- One reduction step of 3:1 in a toy robot's foot drive. Six a robot, so 600,000 a year.
- It turns freely on a fixed 2 mm steel pin, between two posts 5.3 mm apart.
- Datum: the post face beside its large end.
- Driven by a 10-tooth pinion 10 mm away, module 0.5, 20°, profile shift +0.3, which covers at least d = 0.25 to 2.15.
- It drives a 30-tooth gear 10 mm away on another side, with profile shift -0.3. That gear is 2 to 2.4 mm wide and lies between d = 2.65 and 5.15.
- Tooth load at the driven gear: 12 N at most, with the motor stalled.
- Up to 3,700 rpm in the first step; greased, closed case.

Both mates are given, so the teeth follow: 30 with a shift of -0.3 to meet the pinion, 10 with +0.3 to drive the next gear. The positive shift thickens the roots of the small gear, which with so few teeth would otherwise be badly undercut.

I mould both gears as one piece in acetal. It wears well on steel, and there is no joint between them to slip. The large gear is 2 mm wide and the small one 3 mm, which covers the next gear to within the end play. Together they make 5 mm, 0.3 mm less than the space between the posts.

At 12 N over 2.4 mm of tooth, with a form factor near 0.21, the root sees 12 / (2.4 x 0.5 x 0.21) ≈ 48 MPa. Acetal stands about 60 for the short time of a stall.

The bore is 2.15 mm, with a lead-in at both ends, so the gear drops onto its pin.

The part in build123d (millimetres):

```python
"""Step gear. z = 0 is the large gear's outer face, at d = 0.15 with the end play halved; d grows toward -Z."""

import math
from typing import NamedTuple
from build123d import *

CUT = Mode.SUBTRACT
GAP = 0.15  # play of the bore on its pin, on the diameter
LEAD_IN = 0.3
PIN_D = 2  # steel pins and axles
MODULE, PINION_TEETH, WHEEL_TEETH, SHIFT, BACKLASH = 0.5, 10, 30, 0.3, 0.12
GEAR_W = 2
PINION_W = 3


def polar(r, angle, about=(0, 0)):
    return about[0] + r * math.cos(math.radians(angle)), about[1] + r * math.sin(math.radians(angle))


def contour(points, z=0):
    """A closed wire through (x, y) or (x, y, corner radius)."""
    corners = []
    for o, p, q in zip(points[-1:] + points[:-1], points, points[1:] + points[:1]):
        at = Vector(p[0], p[1], z)
        if len(p) > 2 and p[2]:
            a, b = (Vector(o[0], o[1], z) - at).normalized(), (Vector(q[0], q[1], z) - at).normalized()
            half = math.acos(a.dot(b)) / 2
            corners.append([at + a * (p[2] / math.tan(half)), at + (a + b).normalized() * (p[2] / math.sin(half) - p[2]), at + b * (p[2] / math.tan(half))])
        else:
            corners.append([at])
    edges = []
    for corner, following in zip(corners, corners[1:] + corners[:1]):
        edges += [Edge.make_three_point_arc(*corner)] if len(corner) == 3 else []
        edges.append(Edge.make_line(corner[-1], following[0]))
    return Wire(edges)


def eased(at, d, floor, mouth, draft=0, lead=LEAD_IN):
    """A bore with a lead-in at its mouth; its diameter at the floor is d."""
    r, out = d / 2 + abs(mouth - floor) * math.tan(math.radians(draft)), math.copysign(1, mouth - floor)
    return turned([(0, floor), (d / 2, floor), (r, mouth - out * lead), (r + lead + 0.05, mouth + out * 0.05), (0, mouth + out * 0.05)], at)


def turned(profile, at=(0, 0), along="Z"):
    """A body of revolution from (radius, place on the axis, corner radius) about an axis through at."""
    solid = Solid.revolve(Face(Plane.XZ * contour(profile)), 360, Axis.Z)
    way = {"Z": Rot(0, 0, 0), "X": Rot(0, 90, 0), "-X": Rot(0, -90, 0) * Rot(0, 0, 180), "Y": Rot(-90, 0, 0) * Rot(0, 0, 90)}[along]
    return Pos(*at) * way * solid


def gear(teeth, shift, z0, z1):
    """An involute spur gear with a tooth on +X."""
    pitch, pressure = MODULE * teeth / 2, math.radians(20)
    base, tip, root = pitch * math.cos(pressure), pitch + MODULE * (1 + shift), pitch - MODULE * (1.25 - shift)
    involute = lambda angle: math.tan(angle) - angle
    thick = MODULE * (math.pi / 2 + 2 * shift * math.tan(pressure)) - BACKLASH / 2
    half = lambda r: math.degrees(thick / 2 / pitch + involute(pressure) - involute(math.acos(min(base / r, 1))))
    low, edges = max(base, root), []
    for k in range(teeth):
        spot = lambda r, side, turn=k: Vector(*polar(r, 360 * turn / teeth + side * half(r)), z0)
        edges += [Edge.make_three_point_arc(*(spot(r, side) for r in (low, (low + tip) / 2, tip))) for side in (-1, 1)]
        edges += [Edge.make_line(spot(tip, -1), spot(tip, 1)), Edge.make_line(spot(root, 1), spot(root, -1, k + 1))]
        edges += [Edge.make_line(spot(root, side), spot(low, side)) for side in (-1, 1) if low > root]
    return Solid.extrude(Face(Wire(edges)), Vector(0, 0, z1 - z0))


class Forms(NamedTuple):
    """A moulding: the body that the cavity forms, what the core leaves hollow in it, what stands into the core, the cavity's pins that reach past the parting, what is moulded in, and the core's saddles that stand out through windows."""

    outside: Part
    hollow: Part = None
    lugs: tuple = ()
    pins: tuple = ()
    inserts: tuple = ()
    saddles: tuple = ()


def step_gear_forms():
    with BuildPart() as outside:
        add([gear(WHEEL_TEETH, -SHIFT, -GEAR_W, 0), gear(PINION_TEETH, SHIFT, -GEAR_W - PINION_W, -GEAR_W)])
        add(eased((0, 0), PIN_D + GAP, -1, -GEAR_W - PINION_W), mode=CUT)
    return Forms(outside.part, pins=[eased((0, 0), PIN_D + GAP, -1, 0)])


forms = step_gear_forms()

with BuildPart() as piece:
    add(forms.outside)
    if forms.hollow:
        add(forms.hollow, mode=CUT)
    if forms.lugs:
        add(forms.lugs)
    if forms.pins or forms.inserts:
        add([*forms.pins, *forms.inserts], mode=CUT)

result = piece.part
```
